This part joins a 24.4 mm motor to a small spur gearbox and holds the fixed pins on which the gears turn.

Heights are from the motor's face, positions from its axis.
- Motor: a 6.17 mm pilot, 1.5 mm high; M2 threads at (±8, 0). Screws may enter less than 2 mm before they meet the magnets. Stock M2 x 4 screws have heads 4 mm across and 1.6 mm high.
- The motor's pinion, 5 mm across, is already on its shaft and must pass through.
- Two hardened pins, 2.02 mm, stand at (0.55, −6.28) and (−5.06, −3.75).
- The lowest gear hub needs a thrust face at 5.7 mm; its teeth sweep from 6.1 mm.
- Cover: 24.4 mm outside and 22.4 mm inside, with its rim at 5 mm. Its two M2 screws stand at 9 mm radius, at 145° and 325°, and reach down to 1.2 mm.
- Tooth forces reach about 50 N.
- Volume: 10,000 a year.

The screw length settles the floor. A 2.4 mm web lets an M2 x 4 screw enter the motor by 1.6 mm, which stays 0.4 mm off the magnets.

Around that web I cast a zinc dish. Its 20.6 mm recess takes the screw heads, whose tops end at 4 mm, below the gears. Two bosses rise to 5.7 mm for the pins. They give each pin a long press seat in a 2.0 mm hole, and their tops are the thrust face. Two more bosses carry the M2 threads for the cover, with 4.5 mm of engagement.

The rim is 5 mm high, with a 22.1 mm spigot that overlaps the cover's joint by 0.7 mm and helps to keep grease in. The central hole is 6.2 mm: it centres the motor's pilot and lets the pinion through.

Die casting suits the bosses and draft. The pilot bore, pin holes and threads are machined in one holding, because the gear centres depend on them.

The model, in CadQuery:

```python
"""Gearbox base."""

from math import asin, cos, degrees, radians, sin, tan
import cadquery as cq

CASE_D = 24.4
BASE_L = 5
LEAD_IN, FINE_LEAD = 0.3, 0.15  # the fine one where a narrow thrust face must stay; what enters there has the full one
MODULE = 0.3
MOTOR_TEETH, PINION_TEETH, WHEEL_TEETH = 14, 13, 28
PIN_D = 2
PIN_R = MODULE * (MOTOR_TEETH + WHEEL_TEETH) / 2
PIN_PITCH = MODULE * (PINION_TEETH + WHEEL_TEETH) / 2
PIN_A_ANGLE = 275
PIN_B_ANGLE = PIN_A_ANGLE - 2 * degrees(asin(PIN_PITCH / 2 / PIN_R))
DRAFT_OUT = 0.8
DRAFT_PIN = 2
SEAM = 0.2
TIE_R = 9
TIE_ANGLE = 145
M2_CLEAR = 2.2
BASE_WEB, BASE_RECESS_D, SPIGOT_D, SPIGOT_H = 2.4, 20.6, 22.1, 0.7  # the web keeps the motor screws' tips off the field magnets
PIN_BOSS_D, TIE_BOSS_D, BOSS_TOP, BASE_ROOT_R = 4.2, 3.8, BASE_L + SPIGOT_H, 0.3
CAST_LEAD = 0.7  # depth of a cast 45 degree funnel; reaming leaves its mouth as the lead-in
MOTOR_BOSS_D = 6.2
MOTOR_SCREW_PITCH = 16
TIE_SCREW = (2, 16, 4, 1.6)


def polar(r, angle):
    return (r * cos(radians(angle)), r * sin(radians(angle)))


def lean(height, angle):
    return abs(height) * tan(radians(angle))


PIN_A, PIN_B = polar(PIN_R, PIN_A_ANGLE), polar(PIN_R, PIN_B_ANGLE)
TIES = [polar(TIE_R, TIE_ANGLE), polar(TIE_R, TIE_ANGLE + 180)]
MOTOR_SCREWS = [(s * MOTOR_SCREW_PITCH / 2, 0) for s in (-1, 1)]


def funnel(hole_d):
    """The radii at the mouth and at the end of a hole's cast lead-in."""
    return hole_d / 2 + LEAD_IN, hole_d / 2 + LEAD_IN - CAST_LEAD


def base_casting():
    """A die-cast dish with a spigot for the cover, and bosses for the gear pins and tie screws; z = 0 lies on the motor."""
    outer, spigot, recess, height = CASE_D / 2, SPIGOT_D / 2, BASE_RECESS_D / 2, BOSS_TOP - BASE_WEB
    heel, floor = outer - lean(BASE_L, DRAFT_OUT), (recess - lean(height, DRAFT_PIN), BASE_WEB)
    base = (
        cq.Workplane("XZ")
        .polyline([
            (0, 0), (heel - LEAD_IN, 0), (heel + lean(LEAD_IN, DRAFT_OUT), LEAD_IN),
            (outer, BASE_L - SEAM), (outer - SEAM, BASE_L), (spigot, BASE_L), (spigot - lean(SPIGOT_H, DRAFT_PIN), BOSS_TOP),
            (recess, BOSS_TOP), floor, (0, BASE_WEB),
        ])
        .close()
        .revolve(360, (0, 0), (0, 1))
    )
    for spots, d in (([PIN_A, PIN_B], PIN_BOSS_D), (TIES, TIE_BOSS_D)):
        boss = cq.Solid.makeCone(d / 2 + lean(height, DRAFT_PIN), d / 2, height)
        for x, y in spots:
            base = base.union(cq.Workplane(obj=boss.translate(cq.Vector(x, y, BASE_WEB))))
    base = base.edges().filter(lambda e: abs(e.Center().z - BASE_WEB) < 0.01).fillet(BASE_ROOT_R)
    # Lead-in for the motor's boss
    return base.cut(cq.Workplane(obj=cq.Solid.makeCone(*funnel(MOTOR_BOSS_D), CAST_LEAD)))


casting = base_casting()
base = (
    casting.copyWorkplane(cq.Workplane("XY", origin=(0, 0, BOSS_TOP)))
    .pushPoints([(0, 0)])
    .hole(MOTOR_BOSS_D)
    .pushPoints([PIN_A, PIN_B])
    .cskHole(PIN_D, PIN_D + 2 * FINE_LEAD, 90)
    .pushPoints(MOTOR_SCREWS)
    .hole(M2_CLEAR)
    # Tapped M2 for the tie screws
    .pushPoints(TIES)
    .hole(TIE_SCREW[0])
)

result = base
```
